This rail is the left side of the floor frame under a walking test manikin, and stands on a chamber floor that may be uneven. Measured forward from the frame's straight rear edge, three cross bars, each 60 mm wide and 25 mm high, are welded to its inner side with their centrelines at 30, 380 and 722 mm; the rail's outer rear corner lies 352 mm from the frame's centreline, and the rail spreads outward by 15.5° toward the front, where it must end within 850 mm. If only its ends touch the floor, it has to bear half the machine's weight, 640 N, near its middle; two are needed a year.

The rail has to match bars 25 mm high and survive being held up at its ends. I take S235 channel, 50 × 25 mm with 5 mm walls, sawn to length; it welds easily and is painted with the frame. Laid with its back up, it stands on two flanges and offers a flat side to the bars.

The worst bending is 640 × 815 / 4 = 130 N m. The section's modulus is 1.45 cm³, so the stress is 90 MPa against a yield of 235.

The rear end needs a mitre of 15.5° to lie flush with the frame's rear edge. It makes the inner side the longer one by 14 mm. Sloped the other way, it leaves the outer corner 13 mm behind that edge, and the inner corner 13 mm short of it, beside the rear bar's weld. The right rail needs the mirror image, so I ask its designer to turn that mitre from -15.5° to 15.5° (start=RAIL_SPLAY). Nothing joins the front end, so it is cut square. A length of 815 mm on the slant reaches about 785 mm forward and leaves room to weld round the front bar.

CAD program (build123d, mm):

```python
"""Left rail, drawn upside down: x runs forward from the middle of its rear end, and y toward the frame's centreline."""

import math
from functools import cache
from build123d import *

FRAME_H = 25
RAIL_W, RAIL_WALL, RAIL_L, RAIL_SPLAY = 50, 5, 815, 15.5
BAR_W, BAR_WALL = 60, 6
FRONT_BAR_Y, MIDDLE_BAR_Y, REAR_BAR_Y = -122, 220, 570
FRAME_REAR_Y, FRAME_REAR_HALF = REAR_BAR_Y + BAR_W / 2, 352
BASE_BOLT_PITCH, BASE_BOLT_Y = 132, 576
BASE_RAIL_L, TAIL_RAIL_L = 440, 600  # tail rail
FOOT_BOLT_X = 42
LEG_Y = 1170
X = Vector(1, 0, 0)
Z = Vector(0, 0, 1)


def sin(degrees):
    return math.sin(math.radians(degrees))


def cos(degrees):
    return math.cos(math.radians(degrees))


def tan(degrees):
    return math.tan(math.radians(degrees))


def facing(at, z, x=None):
    """A place at a point, with its z axis along z."""
    return Plane(origin=at, z_dir=z, x_dir=x).location


def hole(at, along, d, depth, **finish):
    return dict(at=tuple(at), along=tuple(along), d=d, depth=depth, **finish)


def drill(holes):
    """Drilled holes with their 118 degree point, tapped, reamed or countersunk."""
    for h in holes:
        r, point = h.get("ream", h["d"]) / 2, h["d"] / 2 / tan(59)
        side = [(h["tap"] / 2, 0), (h["tap"] / 2, h["tap_depth"]), (r, h["tap_depth"])] if "tap" in h else [(r, 0)]
        if "countersink" in h:
            side = [(h["countersink"] / 2, 0), (r, h["countersink"] / 2 - r)]
        section = Face(Wire.make_polygon([(u, 0, w) for u, w in [(0, -1), (side[0][0], -1), *side, (r, h["depth"] - point), (0, h["depth"])]]))
        add(facing(h["at"], h["along"]) * Solid.revolve(section, 360, Axis.Z), mode=Mode.SUBTRACT)


def channel(w, wall, x0, x1, start=0, end=0, holes=()):
    """Channel steel along x, its back on z = 0, with mitred ends."""
    with BuildPart() as bar:
        with BuildSketch(Plane.YZ.offset(x0 - w)):
            Rectangle(w, FRAME_H, align=(Align.CENTER, Align.MIN))
            with Locations((0, wall)):
                Rectangle(w - 2 * wall, FRAME_H, align=(Align.CENTER, Align.MIN), mode=Mode.SUBTRACT)
        section = bar.pending_faces[0]
        extrude(section, x1 - x0 + 2 * w, dir=X)
        split(bisect_by=Plane((x0, 0, 0), z_dir=(cos(start), -sin(start), 0)))
        split(bisect_by=Plane((x1, 0, 0), z_dir=(-cos(end), sin(end), 0)))
        drill(holes)
    return bar.part


def bar_half(y):
    """Half the clear width between the side rails."""
    return FRAME_REAR_HALF - RAIL_W / cos(RAIL_SPLAY) + (FRAME_REAR_Y - y) * tan(RAIL_SPLAY)


def cross_bar(y, bolts=()):
    return dict(w=BAR_W, wall=BAR_WALL, x0=-bar_half(y), x1=bar_half(y), start=-RAIL_SPLAY, end=RAIL_SPLAY, holes=[hole((x, y - at, 0), Z, 11, BAR_WALL + 5) for x, at in bolts])


BASE_BOLTS = [(k * BASE_BOLT_PITCH, BASE_BOLT_Y) for k in (-1, 0, 1)]
BRACE_BOLTS, LEG_BOLTS = ([(x, y) for x in (-FOOT_BOLT_X, FOOT_BOLT_X)] for y in (MIDDLE_BAR_Y, LEG_Y))
CHANNELS = {
    "left rail": dict(w=RAIL_W, wall=RAIL_WALL, x0=0, x1=RAIL_L, start=-RAIL_SPLAY, end=0, holes=[]),  # longer on its inner side
    "right rail": dict(w=RAIL_W, wall=RAIL_WALL, x0=0, x1=RAIL_L, start=-RAIL_SPLAY, end=0, holes=[]),
    "front bar": cross_bar(FRONT_BAR_Y),
    "middle bar": cross_bar(MIDDLE_BAR_Y, BRACE_BOLTS),
    "rear bar": cross_bar(REAR_BAR_Y, BASE_BOLTS),
    "base rail": dict(w=RAIL_W, wall=RAIL_WALL, x0=0, x1=BASE_RAIL_L, start=0, end=0, holes=[]),
    "tail rail": dict(w=RAIL_W, wall=RAIL_WALL, x0=0, x1=TAIL_RAIL_L, start=0, end=0, holes=[]),
}


@cache
def make_left_rail():
    return channel(**CHANNELS["left rail"])


result = make_left_rail()
```
